The last wheel of a hedge trimmer's gear train turns an 8 mm ground axle and drives the blades' eccentrics through two 3 mm hardened pins, 7.5 mm either side of the axle. The pins are 10 mm long and 0.01 mm over size, and stand 3.8 mm out of the wheel's underside. Heights start at the top of the blade stack, directly below it, where the upper blade's yoke slides to and fro. The driving pinion has 14 teeth, module 1, 20 degree pressure angle and profile shift +0.3; its axis is 35 mm away and its teeth span 1 to 8.5 mm. Another wheel passes overhead at 8.5 mm, with a 1 mm thrust disc needed in between. The gearbox wall is at 32 mm radius. The ratio is 4 to 1. Speed is up to 1,470 rpm, and a jam puts 10 Nm on the axle. Weight counts, as the tool is held at the end of a pole. Yearly number: 100,000.

Four to one from 14 teeth asks for 56, and the shift of -0.3 keeps the 35 mm centres. The wheel is sintered steel, hardened, with the axle and pin bores finished afterwards. The axle is pressed in by 0.02 mm, and the pins are pressed in too.

Teeth running directly over a sliding blade would rub on it. A round pad, 48 mm across and 0.8 mm high, therefore faces the blade and ends inside the tooth roots. The teeth above it are 5.5 mm wide and carry 10 / 0.028 = 357 N at a jam. The wheel is 6.3 mm thick in all, which leaves room for the thrust disc. Each pin sits 6.2 mm deep and takes 10 / 0.015 = 667 N at a jam, about 1.9 mm below the wheel. That tilts it in its hole, so the pressure is highest at the mouth: 667 x (4 x 6.2 + 6 x 1.9) / (3 x 6.2²), about 210 MPa, which hardened sintered steel bears.

Four 10 mm holes, set further out than the pins, take out nearly 2 cm³ of steel.

CAD program (FreeCAD, mm):

```python
"""Output gear. The pad on its underside keeps the teeth off the upper blade."""

from math import acos, atan2, cos, pi, radians, sin, tan
import FreeCAD as App
import Part
from FreeCAD import Vector

OUTPUT_WHEEL = (1, 56, -0.3)
BACKLASH, PRESSURE_ANGLE = 0.16, radians(20)
AXLE_D = 8
PIN_D = 3
PIN_Y = 7.5
OUTPUT_W = 6.3
LIGHTENING_R, LIGHTENING_D, PAD_D, PAD_H = 17, 10, 48, 0.8
PRESS = 0.02


def polar(radius, angle):
    return Vector(radius * cos(angle), radius * sin(angle), 0)


def gear(module, teeth, shift):
    """Outline of an involute spur gear, with a tooth on +x."""
    pitch = module * teeth / 2
    base, tip, root = pitch * cos(PRESSURE_ANGLE), pitch + module * (1 + shift), pitch - module * (1.25 - shift)
    involute = lambda r: tan(acos(base / r)) - acos(base / r)
    half = (module * (pi / 2 + 2 * shift * tan(PRESSURE_ANGLE)) - BACKLASH / 2) / (2 * pitch) + involute(pitch)
    start = max(base + 0.001, root - 0.1)
    flank = [polar(r, half - involute(r)) for r in (start, (start + tip) / 2, tip)]

    # root fillet, tangent to the root circle and to the flank
    fillet = 0.25 * module
    circle = Part.Arc(*flank).toShape().Curve
    center = circle.Center
    a, b, d = root + fillet, circle.Radius + fillet, center.Length
    angle = atan2(center.y, center.x) + acos((a**2 + d**2 - b**2) / (2 * a * d))
    middle = polar(a, angle)
    on_root = polar(root, angle)
    on_flank = center + (middle - center) * (circle.Radius / b)
    inward = (on_root - middle) + (on_flank - middle)
    corner = [on_root, middle + inward * (fillet / inward.Length), on_flank]
    flank[0] = on_flank

    other_corner = [Vector(p.x, -p.y, 0) for p in corner]
    other = [Vector(p.x, -p.y, 0) for p in flank]
    tooth = [
        Part.Arc(*other_corner).toShape(),
        Part.Arc(*other).toShape(),
        Part.LineSegment(other[-1], flank[-1]).toShape(),
        Part.Arc(*reversed(flank)).toShape(),
        Part.Arc(*reversed(corner)).toShape(),
        Part.Arc(on_root, polar(root, pi / teeth), polar(root, 2 * pi / teeth - angle)).toShape(),
    ]
    edges = [
        edge.rotated(Vector(0, 0, 0), Vector(0, 0, 1), 360 * i / teeth)
        for i in range(teeth)
        for edge in tooth
    ]
    return Part.Face(Part.Wire(edges))


def hole(diameter, position):
    return Part.makeCylinder(diameter / 2, OUTPUT_W + 2, position - Vector(0, 0, 1))


stock = 0

part = (
    gear(*OUTPUT_WHEEL)
    .translated(Vector(0, 0, PAD_H))
    .extrude(Vector(0, 0, OUTPUT_W - PAD_H))
    .fuse(Part.makeCylinder(PAD_D / 2, PAD_H))
)

holes = [hole(AXLE_D - PRESS - stock, Vector(0, 0, 0))]
holes += [hole(PIN_D - stock, Vector(0, y, 0)) for y in (-PIN_Y, PIN_Y)]
holes += [hole(LIGHTENING_D, polar(LIGHTENING_R, radians(45 + 90 * i))) for i in range(4)]

result = part.cut(holes)
Part.show(result)
```
